In an electron microscope's console the hose from a distant backing pump must not shake the floating vacuum pump, so the valve between them is held to the fixed frame by this part. It stands on a steel sill rail 40 mm deep, whose rear face is closed by a flat cover, and meets the vertical side of the valve's 48 mm square body, which has two M5 threads 8 mm deep, 223.1 and 259.1 mm above the sill and 0.2 mm from its midline toward the pump. Under vacuum a bellows of 908 mm² pulls the valve along the sill's depth with 908 × 0.101 = 92 N, 241 mm above the sill; 60 a year are needed.

The post is a short cantilever that has to be stiff in one direction, across the sill. A steel channel 40 × 20 × 4 mm, sawn to 275 mm, drilled and welded to the sill, does this without any shaping.

Its 40 mm web lies along the pull and matches the sill's depth, so nothing stands out toward the rear cover. At the foot the bending stress is 92 × 241/3150 = 7 MPa. The post's own bending moves the valve by 92 × 241³/(3 × 210,000 × 63,000) = 0.03 mm. The pull also passes 19 mm beside the channel's shear centre and turns the valve by up to 92 × 19 × 241/(80,000 × 1540) = 0.0034 rad. That adds 0.065 mm along the pull, 0.1 mm in all, and 0.45 mm sideways at the bellows, 133 mm nearer the pump. The bellows, 83 mm long, takes both easily.

The back of the web bears flat on the valve, and the open side faces away from it. The two M5 screws therefore go in from the open side, where a key reaches their heads; in a closed tube they would be hidden. Their 5.5 mm holes pass through the 4 mm web, and the channel ends 16 mm above the upper one.

The model, in FreeCAD:

```python
"""Foreline post."""

import FreeCAD as App
import Part
from FreeCAD import Vector

X, Y, Z = Vector(1, 0, 0), Vector(0, 1, 0), Vector(0, 0, 1)


def pos(x, y, z):
    return App.Placement(Vector(x, y, z), App.Rotation())


console = pos(1790, 400, 0)
frame_y = 350
sill_h = 100
sill_d = 40
sill_low = 95
window_low = sill_low + sill_h
beam_xy = (10, -10)
sample_z = 985
chamber_low = -195
pump_tube_l, ring_web = 170, 3.9
pump_inlet = console * pos(*beam_xy, sample_z + chamber_low - pump_tube_l)
turbo_at = pump_inlet * pos(0, 0, -ring_web)
# A face that looks away from the beam: its z points outward, its x lies level.
turbo_outlet = App.Placement(Vector(0, 100, -180), App.Rotation(-X, Z, Y))
foreline_at = turbo_at * turbo_outlet
kf_stub, foreline_valve_l, bellows_l, tee_l, tee_socket = 20, 100, 83, 48, 1
tee_z = ring_web + kf_stub + bellows_l + tee_l / 2
foreline_valve_z = tee_z + tee_l / 2 - tee_socket + kf_stub + ring_web
foreline_valve_w = 48
foreline_post = (40, 20, 4, 275)  # post: web, flange, wall, length
anchor_screws = [(x, foreline_valve_l / 2 + 12) for x in (-18, 18)]
foreline_post_at = console * App.Placement(
    Vector(beam_xy[0] - foreline_valve_w / 2, frame_y - sill_d / 2, window_low),
    App.Rotation(Z, 90),
)
anchor_face = foreline_at * pos(0, 0, foreline_valve_z) * App.Placement(
    Vector(foreline_valve_w / 2, 0, 0), App.Rotation(Y, Z, X)
)
clear = {2: 2.4, 3: 3.4, 4: 4.5, 5: 5.5, 6: 6.6, 8: 9, 10: 11}


def make_foreline_post():
    web, flange, wall, length = foreline_post
    part = Part.makeBox(web, flange, length, Vector(-web / 2, 0, 0))
    part = part.cut(Part.makeBox(web - 2 * wall, flange - wall, length, Vector(wall - web / 2, wall, 0)))
    face_at = foreline_post_at.inverse() * anchor_face
    for x, y in anchor_screws:
        hole = Part.makeCylinder(clear[5] / 2, wall, Vector(x, y, 0))
        part = part.cut(hole.transformed(face_at.toMatrix()))
    return part


result = make_foreline_post()
Part.show(result)
```
